- Hangs a rack of test tubes from a lifting arm, so that it can be hooked on and off by hand and hangs plumb.
- Datum: the top of the rack's cover, on its centre line.
- Cover: 1 mm steel on 6 mm acrylic, with a 5.5 mm hole. A washer of 1 mm and an M5 locknut, about 6.2 mm high, go below.
- Arm: 3 mm thick and 11 mm high. An open notch in its top edge seats a 3 mm cross pin, whose axis lies 83 mm above the datum and 8.5 mm above the arm's lower edge.
- To unhook, the pin must rise 4 mm.
- Load: 7 N in service, 80 N if the rack jams.
- Splashed with dilute acid and buffers, and washed daily.
- 900 a year.

Acid and daily washing call for 316, and a round rod is easy to wipe. I turn it from 10 mm bright bar, which needs no work on its outside. The shoulder sits on the cover, and an M5 stud of 16 mm passes sheet, acrylic and washer and fills the locknut with 1.8 mm to spare. A 3.8 mm relief lets the thread finish clear of the shoulder.

The top is slit 3.5 mm wide, so it straddles the arm with 0.5 mm of play and can swing plumb. The slit is 22 mm deep. It reaches 17 mm below the pin; when the pin has risen 4 mm, 4.5 mm still remain under the arm.

The pin's hole lies 5 mm below the top of an 88 mm rod, which gives the 83 mm. It is reamed to 2.98 mm for a pressed 3 mm dowel. Hole and slit are cut in one set-up, to keep them square.

The part in OpenSCAD (millimetres):

```openscad
// Hanger rod. Its shoulder lies on z = 0; the pin runs along x through the fork.

$fn = 96;

HANGER_D = 10;
HANGER_L = 88;
HANGER_STUD = 16;
HANGER_RELIEF = [3.8, 2];  // diameter, length
STUD_D = 5;  // M5
FORK_W = 3.5;
FORK_DEEP = 22;
PIN_DOWN = 5;
PIN_HOLE = 2.98;
LEAD_IN = 0.5;
eps = 0.01;

module rod() {
    root = HANGER_RELIEF[0];
    relief = HANGER_RELIEF[1];
    rotate_extrude()
        polygon([
            [0, -HANGER_STUD],
            [STUD_D / 2 - LEAD_IN, -HANGER_STUD],
            [STUD_D / 2, -HANGER_STUD + LEAD_IN],
            [STUD_D / 2, -relief],
            [root / 2, -relief],
            [root / 2, 0],
            [HANGER_D / 2, 0],
            [HANGER_D / 2, HANGER_L - LEAD_IN],
            [HANGER_D / 2 - LEAD_IN, HANGER_L],
            [0, HANGER_L]
        ]);
}

module fork_slot() {
    translate([-FORK_W / 2, -HANGER_D / 2 - eps, HANGER_L - FORK_DEEP])
        cube([FORK_W, HANGER_D + 2 * eps, FORK_DEEP + eps]);
}

module pin_hole() {
    translate([0, 0, HANGER_L - PIN_DOWN])
        rotate([0, 90, 0])
            cylinder(d = PIN_HOLE, h = HANGER_D + 2 * eps, center = true);
}

difference() {
    rod();
    fork_slot();
    pin_hole();
}
```
